This is the outer half of a toy robot's closed right fist. The fist is split in a plane along the arm, and the inner half is already drawn.

Measure from the arm's axis at the forearm's lower end. The inner half has two 2.5 mm pegs that reach 3.5 mm past the seam: one 8 mm behind the axis and 8 below, one on the axis and 20 below. The forearm closes round the wrist. Its end wall is 1.7 mm thick, with an opening 12.4 mm from front to back that reaches 5.1 mm to our side of the seam.

Accessories with 5 mm round handles, up to 20 g, push in from the front, 11 mm below the datum and centred on the seam. A toy gun's barrel passes about 29 mm outboard of the seam. The fist must not turn or pull out. 100,000 a year.

Two things hold this half: the other half, and the forearm's end wall. I mould it in white ABS as a shell with 1.7 mm under the palm, and cement it to its partner. Two sockets of 2.6 mm take the pegs, which only locate.

The wrist is a rectangular neck, 12 mm from front to back and 5 mm out from the seam. A round one could turn in the forearm. Behind the end wall it widens to 14.4 mm, more than the 12.4 mm opening, so the fist can't be pulled out once the forearm is shut.

Half of a 5.5 mm hole is cut in the front edge, which gives the 5 mm handle 0.5 mm of play. The front wall is only about 2.4 mm thick there. Alone it lets the handle tip by about 10° and doesn't grip it: the handle drops out when the robot is tipped forward. So a guide stands behind the hole, 11 mm high and reaching back to 8 mm in front of the axis. With the wall it guides the handle over 8.2 mm, which leaves about 3.4° of tipping. It is a grid of 1 mm ribs that stand on the palm's wall, two across the handle and two along it. A solid block would leave sink marks on the hand. The cross ribs end 0.1 mm short of the seam, so that they can't hold it open, and the 5.5 mm hole runs on through them. Between them is a groove, 7.6 mm across and 2 mm wide, for a 5 x 1.5 mm O-ring, which grips the handle. It is laid in before the halves are cemented. The ribs along the handle stay clear of it and carry the ring.

The ring's 1.5 mm cord has 1.3 mm of room between handle and ribs, so it is squeezed by 0.2 mm. It lies on four ribs in the two halves, 1.2 mm on each. Rubber with a modulus of 3.5 MPa presses there with about 0.3 N per mm, or 1.4 N in all. At a friction of 0.5 that holds 0.7 N, and a 20 g accessory weighs 0.2 N. The grip still needs a test.

The inner half needs the same ribs and groove, mirrored in the seam, and I ask its designer for them. Until it has them, the fist doesn't hold an accessory.

Four finger ends, each 7.2 mm wide, show at the bottom, and a raised plate covers the back of the hand. The plate stands 15.2 mm from the seam, well inside the gun's barrel.

The model, in CadQuery:

```python
"""Right fist outer, drawn as the left one and mirrored at the end.
In the result the brief's datum lies at (-19, 0, -88); -y is the front, -x is outboard and +z runs up the arm."""

import math
import cadquery as cq

DRAFT = math.tan(math.radians(1.5))
CORE_DRAFT = math.tan(math.radians(0.7))
PIN_DRAFT = math.tan(math.radians(0.6))
PEG_D = 2.6
PEG_GRIP = 2.9

ARM_X = 19
WRIST_Y, WRIST_H, FIST_TOP, FIST_END, FIST_HOLE = 6, 5, -88.3, -117, (-99, 5.5)
FIST_PEGS = [(8, -96), (0, -108)]
GRIP_GROOVE = (7.6, 9, 11)  # for the O-ring that grips the handle: across, and from where to where in front of the arm's axis


def side(a, s, h=0):
    """A point over the parting plane: a and s lie in the plane, h is the height along the pull."""
    return cq.Vector(ARM_X + h, a, s)


def above(level):
    """The room over a height along the pull."""
    return cq.Solid.makeBox(40, 100, 100, side(-50, -150, level))


def toward(p, q, t):
    return tuple(a + (b - a) * t for a, b in zip(p, q))


def arch(a0, a1, h, corner):
    """Poles of a half section from a0 over the height h to a1.
    corner: (width, height, roundness); roundness 0 is a chamfer."""
    c, ch, k = corner
    fit = min(1, 0.9 * (a1 - a0) / (2 * c), 0.9 * h / ch)
    c, ch = c * fit, ch * fit
    knee, halves = h - ch, []
    for a, way, other in ((a0, 1, a1 - c), (a1, -1, a0 + c)):
        p, q, tip = (a, knee), (a + way * c, h), (a, h)
        pair = [toward(p, tip, k), toward(q, tip, k)] if k else [toward(p, q, 1 / 3), toward(p, q, 2 / 3)]
        roof = (q[0] + (other - q[0]) / 3, h)
        halves.append([(a, 0), (a, knee / 3), (a, knee * 2 / 3), p, *pair, q, roof])
    return halves[0] + halves[1][::-1]


def lessened(corner, across, down):
    """The section's corners on a body that is smaller by across at its sides and by down in height."""
    c, ch, k = corner
    share = 0.5 + 0.6 * k
    return max(c - across * share, c / 4), max(ch - down * share, ch / 4), k


def section(net, t):
    """The closed wire at t along four rows of poles; its straight sides have a corner on the parting and run on to 2 below it."""
    weights = ((1 - t) ** 3, 3 * t * (1 - t) ** 2, 3 * t ** 2 * (1 - t), t ** 3)
    poles = [sum((p * w for p, w in zip(column, weights)), cq.Vector(0, 0, 0)) for column in zip(*net)]

    def on_side(base, knee, level):
        return base + (knee - base) * ((ARM_X + level - base.x) / (knee.x - base.x))

    foot0, foot1 = on_side(poles[0], poles[3], -2), on_side(poles[-1], poles[-4], -2)
    parting0, parting1 = on_side(poles[0], poles[3], 0), on_side(poles[-1], poles[-4], 0)
    return cq.Wire.assembleEdges([
        cq.Edge.makeLine(foot0, parting0),
        cq.Edge.makeLine(parting0, poles[3]),
        *(cq.Edge.makeBezier(poles[i:i + 4]) for i in range(3, len(poles) - 4, 3)),
        cq.Edge.makeLine(poles[-4], parting1),
        cq.Edge.makeLine(parting1, foot1),
        cq.Edge.makeLine(foot1, foot0),
    ])


def body(rows, wall=0.0, start=None, end=None, steps_per_span=12):
    """A drafted half body, lofted along s through rows (s, a0, a1, h, corner); it reaches 1 past the parting.
    start, end: (depth, across, down, roundness) rounds or chamfers that end. wall: the same body that much further in,
    so that a half shell is the one less the other."""
    sink, last = 1.0 * (wall > 0), len(rows) - 1

    def thick(k, i):
        lean = max(abs((rows[j + 1][i] - rows[j][i]) / (rows[j + 1][0] - rows[j][0])) for j in (k - 1, k) if 0 <= j < last)
        return wall * min(math.hypot(1, lean * 0.85), 1.7)

    def poles(s, *shape):
        return [cq.Vector(a, s, h) for a, h in arch(*shape)]

    def between(p, q, t):
        return [u + (v - u) * t for u, v in zip(p, q)]

    def mean(p, q):
        return cq.Vector(*(2 * u * v / (u + v) if u * v > 1e-12 else 0 for u, v in zip(p.toTuple(), q.toTuple())))

    rows = [
        (r[0] + wall * ((k == 0) - (k == last)), r[1] + thick(k, 1), r[2] - thick(k, 2), r[3] - thick(k, 3) + sink, lessened(r[4], wall, wall))
        for k, r in enumerate(rows)
    ]
    nets, caps = [poles(*r) for r in rows], {}
    for k, j, how in ((0, 1, start), (last, last - 1, end)):
        if how:
            depth, across, down = (max(v - wall * (0.5 + 0.6 * how[3]), v / 4) for v in how[:3])
            s, a0, a1, h, shape = rows[k]
            tip, corner = poles(s, a0 + across, a1 - across, h - down, lessened(shape, across, down)), nets[k]
            nets[k] = between(corner, nets[j], depth / abs(nets[j][0].y - s))
            if how[3]:
                pair = [between(tip, corner, how[3]), between(nets[k], corner, how[3])]
            else:
                pair = [between(tip, nets[k], t) for t in (1 / 3, 2 / 3)]
            caps[k] = [tip, *pair]

    steps = [b[0].y - a[0].y for a, b in zip(nets, nets[1:])]
    rates = [[(v - u) * (1 / d) for u, v in zip(a, b)] for a, b, d in zip(nets, nets[1:], steps)]
    slopes = [rates[0], *([mean(p, q) for p, q in zip(a, b)] for a, b in zip(rates, rates[1:])), rates[-1]]
    grid = caps.get(0, []) + [nets[0]]
    for k, d in enumerate(steps):
        grid += [
            [p + m * (d / 3) for p, m in zip(nets[k], slopes[k])],
            [p - m * (d / 3) for p, m in zip(nets[k + 1], slopes[k + 1])],
            nets[k + 1],
        ]
    grid += caps.get(last, [])[::-1]

    middle, length, tall = (rows[0][0] + rows[-1][0]) / 2, rows[-1][0] - rows[0][0], max(r[3] for r in rows)

    def draw(v, centre, size, h, slope):
        return v + (centre - v) * h * min(2 * slope / size, 0.4 / tall)

    grid = [
        [side(draw(p.x, (n[0].x + n[-1].x) / 2, n[-1].x - n[0].x, p.z, 1.3 * DRAFT), draw(p.y, middle, length, p.z, DRAFT), p.z - sink) for p in n]
        for n in grid
    ]
    spans = [
        cq.Solid.makeLoft([section(grid[i:i + 4], t / steps_per_span) for t in range(steps_per_span + 1)])
        for i in range(0, len(grid) - 1, 3)
    ]
    whole = spans[0].fuse(*spans[1:], tol=1e-4) if len(spans) > 1 else spans[0]
    return whole.intersect(above(-1))


def both(half):
    """A symmetric outline from its right half."""
    return [*half, *((-a, s) for a, s in half[::-1])]


def rect(a0, a1, s0, s1):
    return [(a0, s0), (a1, s0), (a1, s1), (a0, s1)]


def contour(outline, h, inset=0.0):
    """The closed wire through corners (a, s) at the height h, drawn in by inset."""
    points = [complex(*p) for p in outline]
    following = points[1:] + points[:1]
    sense = math.copysign(1, sum((p.conjugate() * q).imag for p, q in zip(points, following)))
    corners = []
    for before, p, after in zip(points[-1:] + points[:-1], points, following):
        u, v = (p - before) / abs(p - before), (after - p) / abs(after - p)
        tip = p + (u + v) * 1j * sense * inset / (1 + (v / u).real)
        corners.append(side(tip.real, tip.imag, h))
    return cq.Wire.makePolygon(corners, close=True)


def prism(outline, h0, h1, taper=DRAFT, inset=0.0):
    """An outline, drawn in by inset at h0, extruded with draft to h1."""
    return cq.Solid.makeLoft([contour(outline, h0, inset), contour(outline, h1, inset + abs(h1 - h0) * taper)], True)


def spun(origin, axis, profile, seam):
    """A closed profile of (radius, distance along the axis) revolved."""
    seam = cq.Vector(seam)
    plane = cq.Plane(origin, seam, seam.cross(cq.Vector(axis)))
    return cq.Workplane(plane).polyline(profile).close().revolve(360, (0, 0, 0), (0, 1, 0)).val()


def sockets(places, top=45, d=PEG_D):
    r = d / 2
    profile = [(r + 0.3, 0), (r + 1.3, 0), (r + 1.3 + top * CORE_DRAFT, top), (r - top * PIN_DRAFT, top), (r, PEG_GRIP), (r, 0.3)]
    return [spun(side(*p), (1, 0, 0), profile, (0, 0.8, 0.6)) for p in places]


def fist_form(wall):
    h = 14.5
    palm = body(
        [(FIST_END + 1.4, -14.5, 15, h - 1, (3, 3, 0.5)), (-100, -15.5, 15.5, h, (3, 4, 0.5)), (FIST_TOP, -13, 13, h - 1, (3, 4, 0.5))],
        wall, start=(5, 2.5, 5, 0.2), end=(2, 2, 2, 0.4),
    )
    if wall:
        wrist = prism(rect(-WRIST_Y + wall, WRIST_Y - wall, -94, -83.6 - wall), -1, WRIST_H - wall)
    else:
        outline = both([(WRIST_Y, -93), (WRIST_Y, -85.7), (WRIST_Y + 1.2, -85.6), (WRIST_Y + 1.2, -83.6)])
        wrist = prism(outline, -1, WRIST_H, inset=-DRAFT)
    return [palm, wrist]


def fist_bore():
    """The handle's hole, with the O-ring's groove."""
    r, (d, y0, y1) = FIST_HOLE[1] / 2, GRIP_GROOVE
    profile = [(0, 7), (r, 7), (r, y0 - 0.04), (d / 2, y0), (d / 2, y1), (r, y1 + 0.04), (r, 22), (0, 22)]
    return spun(side(0, FIST_HOLE[0]), (0, -1, 0), profile, (-1, 0, 0))


def fist_guide():
    """Two ribs across the handle, which guide it, and two along it, which carry the O-ring."""
    z, (_, y0, y1) = FIST_HOLE[0], GRIP_GROOVE
    cross = [prism(rect(*ys, z - 5.5, z + 5.5), 0.1, 20, -CORE_DRAFT) for ys in ((-y1 - 1, 0.05 - y1), (-y0 - 0.05, 1 - y0))]
    return cross + [prism(rect(-16, -8.5, z + s - 0.5, z + s + 0.5), 1.9, 20, -CORE_DRAFT) for s in (-2.7, 2.7)]


def make_left_fist_outer():
    fingers = [
        body(
            [(FIST_END + abs(y) / 14, y - 3.6, y + 3.6, 11, (1.3, 1.3, 0)), (-105.5, y - 3.6, y + 3.6, 13, (1.3, 1.3, 0))],
            start=(4.5, 1.2, 4.5, 0), end=(1, 0.8, 1, 0),
        )
        for y in (-12.3, -4.1, 4.1, 12.3)
    ]
    plate = body(
        [(z, -y, y, h, (3, 4, 0.5)) for z, y, h in ((-104.5, 16.2, 15.2), (-99, 16.2, 15.2), (-91, 14.6, 14.6))],
        end=(1, 0.5, 0.5, 0),
    )
    palm, wrist = fist_form(0)
    half = cq.Workplane(obj=palm.fuse(wrist, *fingers, plate).intersect(above(0)))
    for hollow in fist_form(1.7):
        half = half.cut(cq.Workplane(obj=hollow), clean=False)

    # Bosses and ribs, ended inside the wall
    palm, wrist = fist_form(0.9)
    room = cq.Workplane(obj=palm.fuse(wrist))
    for feature in [*sockets(FIST_PEGS), *fist_guide()]:
        half = half.union(cq.Workplane(obj=feature).intersect(room, clean=False), clean=False)
    return half.cut(cq.Workplane(obj=fist_bore()), clean=False)


piece = make_left_fist_outer()

result = piece.mirror("YZ", (0, 0, 0))
```
